Last spur wheel of a small gearbox that drives and steers a floor robot. Heights are from the top of the shaft's collar, in mm.
- Shaft: steel, 2 in diameter, knurled above a collar of 3.2 diameter. The wheel is pressed down to that collar.
- Driving pinion: acetal, 12 teeth, module 0.5, 20°, profile shift +0.3, centre distance 14.5, face from -2.5 to 3.5.
- Directly below, at -0.1, ends a fixed plastic sleeve, bore 4.55, outside about 7.2. When the robot is lifted, the shaft and the wheel turret (some 10 g) hang on it through this gear.
- Free room: radius 12.4, up to height 3.8.
- Torque: 16 mN m rated, 84 stalled for a second.
- Greased once for life.
- 200,000 a year are needed.

Centre distance and module leave no choice of ratio: 14.5 x 2 / 0.5 - 12 = 46 teeth. The pinion is shifted out by 0.3, so the wheel is shifted in by the same amount to keep that distance. Its tip radius of 11.85 clears the housing by about 0.5.

PA6 is my choice against the acetal pinion, as unlike plastics wear each other less. A face 2.4 mm wide is enough: stalled, the teeth carry 84 / 11.5 = 7.3 N.

The hub does two jobs. It is 3.5 mm long, with a 1.95 mm bore that grips the knurl. At 6.4 mm in diameter it also overlaps the sleeve's rim by about 0.9 mm all round, and so serves as the thrust face when the robot is lifted. In use it carries only its own weight and that of the shaft and its pinion. The toothed disc starts 0.3 higher, so only the hub can touch.

The web is thinned to 1.4 mm between hub and rim.

The model, in FreeCAD:

```python
"""Output gear. When the cleaner is lifted, the turret hangs on this gear's hub, which lies on the fixed sleeve below it."""

import FreeCAD as App
import Part
from FreeCAD import Vector
from math import acos, cos, degrees, pi, radians, sin, tan

PRESS_D = 1.95
NECK_TOP_D = 4.4
MODULE, PRESSURE_ANGLE, SHIFT, BACKLASH = 0.5, 20, 0.3, 0.04
PINION_TEETH = 12
OUTPUT_TEETH = 46
GEAR_H = 2.4
GEAR_HUB = 0.3
SLEEVE_TOP_Z = 33.1
DRUM_Z = 37
OUTPUT_Z = SLEEVE_TOP_Z + 0.1


def polar(r, angle):
    return Vector(r * cos(radians(angle)), r * sin(radians(angle)), 0)


def bore(d, z0, z1, lead=0.25):
    """A hole on the z axis with a lead-in at each end."""
    points = [(0, z0), (d / 2 + lead, z0), (d / 2, z0 + lead), (d / 2, z1 - lead), (d / 2 + lead, z1), (0, z1), (0, z0)]
    half = Part.Face(Part.makePolygon([Vector(x, 0, z) for x, z in points]))
    return half.revolve(Vector(0, 0, 0), Vector(0, 0, 1), 360)


def spur(teeth, turn=0):
    """Involute teeth, one of them on +x before the turn. Pinions are shifted out and topped, wheels are shifted in."""
    shift, addendum = (SHIFT, 0.9) if teeth == PINION_TEETH else (-SHIFT, 1)
    pitch, alpha = MODULE * teeth / 2, radians(PRESSURE_ANGLE)
    base, tip, root = pitch * cos(alpha), pitch + MODULE * (addendum + shift), pitch + MODULE * (shift - 1.25)
    low = max(base, root)

    def half(r):
        roll = acos(base / r)
        return degrees((MODULE * (pi / 2 + 2 * shift * tan(alpha)) - BACKLASH) / (2 * pitch) + tan(alpha) - alpha - tan(roll) + roll)

    edges = []
    for k in range(teeth):
        mid = turn + 360 * k / teeth
        start, end = mid - half(low), mid + half(low)
        if root < low:
            edges.append(Part.makeLine(polar(root, start), polar(low, start)))
        edges.append(Part.Arc(*[polar(r, mid - half(r)) for r in (low, (low + tip) / 2, tip)]).toShape())
        edges.append(Part.makeLine(polar(tip, mid - half(tip)), polar(tip, mid + half(tip))))
        edges.append(Part.Arc(*[polar(r, mid + half(r)) for r in (tip, (low + tip) / 2, low)]).toShape())
        if root < low:
            edges.append(Part.makeLine(polar(low, end), polar(root, end)))
        edges.append(Part.makeLine(polar(root, end), polar(root, start + 360 / teeth)))
    return Part.Face(Part.Wire(edges))


hub, hub_r = DRUM_Z - 0.3 - OUTPUT_Z, NECK_TOP_D / 2 + 1

gear = spur(OUTPUT_TEETH).extrude(Vector(0, 0, GEAR_H))
gear.translate(Vector(0, 0, GEAR_HUB))
gear = gear.cut(Part.makeCylinder(MODULE * OUTPUT_TEETH / 2 - 2.2, 1, Vector(0, 0, GEAR_HUB + GEAR_H - 1)))
gear = gear.fuse(Part.makeCylinder(hub_r, hub)).removeSplitter()
gear = gear.cut(bore(PRESS_D, 0, hub))

result = gear
Part.show(result)
```
